Each end of a robot's link arm has a round opening over its joint, and both are closed by the same piece.

- Opening: a bore of 74 mm in cast aluminium, with a flat face round it.
- At one end, counterbores for other screws begin 42.5 mm from the centre. At the other, the face lies in a recess 86 mm across.
- At the second end, screw heads stand 6 mm below the face.
- It must keep out dust and splashes, and stay put while the arm swings at 156°/s.
- No screws round the edge: there is no metal for their threads.
- A fitter must be able to pull it out again from outside.
- 800 a year.

With no room for screws, the cap holds by a press fit. Its spigot is turned to 74.08 for the 74 bore, with a lead-in at the tip. It is 5 mm long, which keeps it 1 mm off the screw heads.

The rim is 82 across and stops the cap on the face. That is 1.5 mm short of the counterbores at one end and leaves 2 mm all round in the recess at the other, so one part serves both. The rim is 3 mm high and slopes at the edge.

To get it out again there is an M6 hole through the middle for a puller. The cap is solid there, 8 mm thick, and a set screw closes the hole in service. I choose 6061 because it expands with the aluminium arm, so the press fit stays the same as the joint warms.

CAD program (build123d, mm):

```python
"""Hub cap."""

from collections import namedtuple
from build123d import *

Holes = namedtuple("Holes", "places d depth")  # each place lies in a mouth, its z pointing out of the metal
LEAD = 0.5
PRESS = 0.04
CAP_D, CAP_SPIGOT, CAP_T = 82, 74, 3
CAP_PROFILE = [(0, -5), (CAP_SPIGOT / 2 - LEAD, -5), (CAP_SPIGOT / 2 + PRESS, -4), (CAP_SPIGOT / 2 + PRESS, 0),
               (CAP_D / 2, 0), (CAP_D / 2, 1.5), (CAP_D / 2 - 4, CAP_T), (0, CAP_T)]
CAP_THREAD = Holes([Pos(0, 0, CAP_T)], 6, CAP_T - CAP_PROFILE[0][1])  # for a puller, closed by a set screw


def sketch(points, at=Pos()):
    """An outline with its corners rounded, on the plane of a place."""
    if sum(a[0] * b[1] - b[0] * a[1] for a, b in zip(points, points[1:] + points[:1])) < 0:
        points = points[::-1]
    with BuildSketch(Plane(at)) as drawn:
        Polygon(*[p[:2] for p in points], align=None)
        for u, v, r in (p for p in points if len(p) > 2 and p[2]):
            fillet(drawn.vertices().sort_by_distance((u, v, 0))[0], r)
    return drawn.sketch


def turn(profile, at=Pos(), mode=Mode.ADD):
    """Revolves a profile of (radius, z) about the z axis of a place."""
    revolve(sketch(profile, at * Rot(90, 0, 0)), Axis(at), mode=mode)


def drill(*sets):
    for h in sets:
        with Locations(*h.places):
            Cylinder(h.d / 2, h.depth, align=(Align.CENTER, Align.CENTER, Align.MAX), mode=Mode.SUBTRACT)


with BuildPart() as cap:
    turn(CAP_PROFILE)
    drill(CAP_THREAD)

result = cap.part
```
